This part carries the two windings of a 28 W switching transformer, locates its ferrite core and joins it to a circuit board.

- Core: two E halves meeting at mid-height. The centre leg is 6.4 × 6.4 mm. The window is 19 mm between the outer legs and 12.8 mm between the yokes, which are 3.2 mm high and 6.4 mm thick. Fired sizes scatter by 2%.
- Windings: two, one over the other, each a single layer of eight turns of 1.2 mm stranded wire, with tape on top.
- Four 0.8 mm pins, 7.5 mm either side of the centre along the core and 7.6 mm across it.
- The wire ends are wrapped 1.4 mm high on the pins, between this part and the board, and soldered at about 350 °C. The pins may not shift.
- Room across the core: 20 mm.
- 2,000 a year.

Soldering at 350 °C decides the material. A thermoplastic would soften round the pins, so this is phenolic (bakelite), injection moulded round them. Each pin is held over 3.65 mm.

The tube is 11.4 mm outside, and its square bore leaves 0.2 mm a side round the centre leg. Cheeks 1.2 mm thick leave 9.9 mm for the wire, and eight turns side by side take 9.6 mm. The body is 18.5 mm wide in the 19 mm window and has 0.25 mm at each yoke, more than the 2% scatter needs.

Rails on both sides of each yoke, 0.3 mm clear of it, locate the core, and the lower ones hold the pins. Slots 1.4 mm wide lead the wire ends down through the cheek. Four stand-offs lift the body 2.2 mm, so the 1.4 mm wraps touch neither it nor the board. The cheeks' inner faces are drafted for side slides, and the bore tapers out from the middle.

The model, in CadQuery:

```python
"""Large bobbin."""

import math
import cadquery as cq


class Former:
    def __init__(self, half, thick, window, leg, yoke, depth, span, radii):
        self.half = half
        self.thick = thick
        self.window = window
        self.leg = leg
        self.yoke = yoke
        self.depth = depth
        self.span = span
        self.radii = radii


DRAFT = 0.5
LARGE = Former(9.6, 6.4, 19, 6.4, 3.2, 18, 15, (5.7, 7.1, 8.7, 8.9))
CHEEK = 1.2
STAND = 2.2
COIL_PIN = 0.8
CORE_PLAY, WINDOW_PLAY, YOKE_PLAY = 0.2, 0.25, 0.3  # a side, in and round the bobbin: fired ferrite scatters by 2%
SLOT_X = 3.8
SLOT_W = 1.4
SLOT_ROOT = 1.1
PIN_EDGE = 1.4
PIN_COVER = 1  # the pins are moulded in, up to this far from the winding space


def coil_pins(size):
    return [(x * size.span / 2, y * (size.depth / 2 - PIN_EDGE)) for y in (-1, 1) for x in (-1, 1)]


def coil_height(size):
    return 2 * (size.half - size.yoke - WINDOW_PLAY - CHEEK)


def pin_sunk(size):
    return size.half - coil_height(size) / 2 - PIN_COVER


size = LARGE

width, inner = size.window - 2 * WINDOW_PLAY, coil_height(size) / 2

# cheek, drafted for the side slides
bobbin = (
    cq.Workplane("YZ")
    .polyline([(0, inner), (size.depth / 2, inner + 0.1), (size.depth / 2, inner + CHEEK),
               (-size.depth / 2, inner + CHEEK), (-size.depth / 2, inner + 0.1)])
    .close()
    .extrude(width / 2, both=True)
)

# rails beside the yoke
yoke_gap = size.thick + 2 * YOKE_PLAY
rail_y = (size.depth + yoke_gap) / 4
rails = (
    cq.Workplane("XY", origin=(0, 0, inner + CHEEK))
    .pushPoints([(0, -rail_y), (0, rail_y)])
    .rect(width, (size.depth - yoke_gap) / 2)
    .extrude(size.yoke + WINDOW_PLAY, taper=2 * DRAFT)
)
bobbin = bobbin.union(rails)

# lead slots
side_slots = (
    cq.Workplane("XY", origin=(0, 0, size.half))
    .rarray(2 * SLOT_X, size.depth, 2, 2)
    .rect(SLOT_W, size.depth - size.thick - 2 * SLOT_ROOT)
    .extrude(inner - size.half, taper=2 * DRAFT)
)
middle_slots = (
    cq.Workplane("XY", origin=(0, 0, size.half))
    .pushPoints([(0, -size.depth / 2), (0, size.depth / 2)])
    .rect(SLOT_W, size.depth - 2 * size.radii[1])
    .extrude(inner - size.half, taper=2 * DRAFT)
)
bobbin = bobbin.cut(side_slots).cut(middle_slots)

# tube round the core leg, its bore widening towards the cheeks
tube = cq.Workplane("XY").circle(size.radii[0]).extrude(inner + CHEEK)
flare = 2 * (inner + CHEEK) * math.tan(math.radians(DRAFT + 0.1))
bore = (
    cq.Workplane("XY")
    .rect(size.leg + 2 * CORE_PLAY, size.thick + 2 * CORE_PLAY)
    .workplane(offset=inner + CHEEK)
    .rect(size.leg + 2 * CORE_PLAY + flare, size.thick + 2 * CORE_PLAY + flare)
    .loft(ruled=True)
)
bobbin = bobbin.union(tube).cut(bore).mirror("XY", union=True)

# the upper rails are lower
bobbin = bobbin.cut(
    cq.Workplane("XY", origin=(0, 0, size.half - CHEEK))
    .rect(2 * width, 2 * size.depth)
    .extrude(2 * CHEEK)
)

# stand-offs
stands = (
    cq.Workplane("XY", origin=(0, 0, -size.half))
    .rarray(SLOT_X, size.depth - 2 * PIN_EDGE, 2, 2)
    .circle(0.9)
    .extrude(-STAND, taper=2 * DRAFT)
)
pin_holes = (
    cq.Workplane("XY", origin=(0, 0, -size.half))
    .pushPoints(coil_pins(size))
    .circle(COIL_PIN / 2)
    .extrude(pin_sunk(size))
)
result = bobbin.union(stands).cut(pin_holes)
```
